A hard-chromed ram of 134.95 mm slides 330 mm at up to 175 mm/s out of the front of a press actuator's steel tube, and has to be guided there with 0.05 mm of play. Measured from the tube's front face, the guide's seat is a 148 mm bore that starts behind a ring's spigot at 4 mm and ends at 84 mm on a shoulder open to 142 mm; a grease nipple feeds it through the tube's wall at 72 mm, and the ram is put in from behind. At full stroke 1 kN sideways on the tool acts 709 mm ahead of the ram's rear guide and this one sits 231 mm ahead of it, so it carries 3.1 kN, indoors at 10 to 40 °C behind a wiper; 120 are needed a year.

The ram's chrome has to outlast its guide, so the guide is a bush turned from CuSn12 bronze. It fills the 80 mm seat. Less three grooves of 4 mm and the bevelled ends, 66 mm of length carries the side load: 3,100 N / (135 x 66 mm) = 0.35 N/mm².

The outside is 148.1 mm, a press fit of 0.1 mm. The 6.5 mm bronze wall yields more than the steel tube around it, so pressing closes the bore by more than the ram's play. The honed bore's 135 mm is therefore the size to hold as fitted.

A 3 mm hole 68 mm from the front meets the nipple's port and feeds the rearmost groove. The ram drags grease on to the grooves at 42 and 16 mm. At the rear end both edges are tapered over 1.5 mm: the outer one starts the bush in its seat, and the inner one leads the ram in.

CAD program (CadQuery, mm):

```python
"""Front bush. z = 0 is its front face, 4 mm behind the tube's, and z runs rearward."""

import cadquery as cq

EDGE = 0.5
LEAD_IN = 1.5
BUSH_PRESS = 0.1
BUSH_D, BUSH_L = 148, 80
BUSH_GROOVES = (16, 42, 68)  # the last is fed, and the ram carries grease on to the others
GREASE_GROOVE_W, GREASE_GROOVE_DEPTH = 4, 1
BUSH_HOLE_D, BUSH_HOLE_AT = 3, 0  # under the bush's own nipple
RAM_D = 135


def profile(*points):
    """Half the section of a turned piece, from (diameter, z) pairs."""
    return cq.Workplane("XZ").polyline([(d / 2, z) for d, z in points]).close()


d = BUSH_D + BUSH_PRESS
bush = profile(
    (RAM_D, EDGE), (RAM_D + 2 * EDGE, 0), (d - 2 * EDGE, 0), (d, EDGE), (d, BUSH_L - LEAD_IN), (d - 2 * EDGE, BUSH_L),
    (RAM_D + 2 * EDGE, BUSH_L), (RAM_D, BUSH_L - LEAD_IN)).revolve(360, (0, 0, 0), (0, 1, 0))

for z in BUSH_GROOVES:
    bush = bush.cut(
        cq.Workplane("XY", origin=(0, 0, z - GREASE_GROOVE_W / 2))
        .circle(RAM_D / 2 + GREASE_GROOVE_DEPTH)
        .extrude(GREASE_GROOVE_W)
    )

hole = (
    cq.Workplane("YZ", origin=(0, 0, BUSH_GROOVES[-1]))
    .circle(BUSH_HOLE_D / 2)
    .extrude(BUSH_D)
    .rotate((0, 0, 0), (0, 0, 1), BUSH_HOLE_AT)
)
bush = bush.cut(hole)

result = bush
```
